A small amplifier board in a photometer measures currents of less than 1 µA, with mains wires and motor leads nearby, and needs a screen over its parts. The board is 40 × 90 mm; from its middle, four brass spacers with M3 threads stand 15 mm high at x ±15 and y ±40 mm, and cables leave over both short edges. The instrument moves little and stays dry here; 150 screens are needed a year.

The screen needs a roof and two sides, but open ends for the cables. That is a plain channel: one blank of 0.91 mm galvanised steel, cut by laser and bent twice. Steel also weakens the magnetic field of the mains wires, which aluminium of this thickness hardly does at 50 Hz, and the zinc saves a coating. Against the wires' electric field the screen must be joined to the board's ground, or it only passes the hum on. Its bare zinc rests on the brass spacers, so the board needs a bare ground pad under at least one of them.

The channel is 90 mm long, like the board. Its sides stand 43 mm apart inside, 1.5 mm clear of each long edge. They reach 14 mm down from the roof, which rests on 15 mm spacers, so they end 1 mm above the board's face and can't touch its tracks.

Four 3.4 mm holes match the spacers. They are cut with the outline, and as all four lie in the roof, the bends don't shift them against each other.

CAD program (CadQuery, mm):

```python
"""Detector shield. Its origin is the middle of the roof's underside, 15 mm above the board's face."""

import cadquery as cq

BEND_R = 1.6
THIN = 0.91
DETECTOR_W = 40
DETECTOR_L = 90
SHIELD_STAND = 15
DETECTOR_HOLES = [(x, y) for x in (-15, 15) for y in (-40, 40)]
CLEAR = {3: 3.4, 4: 4.5, 5: 5.5, 6: 6.6}

half, skirt = DETECTOR_W / 2 + 1.5, SHIELD_STAND - 1

room = (
    cq.Workplane("XY", origin=(0, 0, -skirt))
    .box(2 * half, DETECTOR_L, skirt, centered=(True, True, False))
    .edges("|Y and >Z")
    .fillet(BEND_R)
)

shield = (
    cq.Workplane("XY", origin=(0, 0, -skirt))
    .box(2 * (half + THIN), DETECTOR_L, skirt + THIN, centered=(True, True, False))
    .edges("|Y and >Z")
    .fillet(BEND_R + THIN)
    .cut(room)
    .faces(">Z")
    .workplane(origin=(0, 0, 0))
    .pushPoints(DETECTOR_HOLES)
    .hole(CLEAR[3])
)

result = shield
```
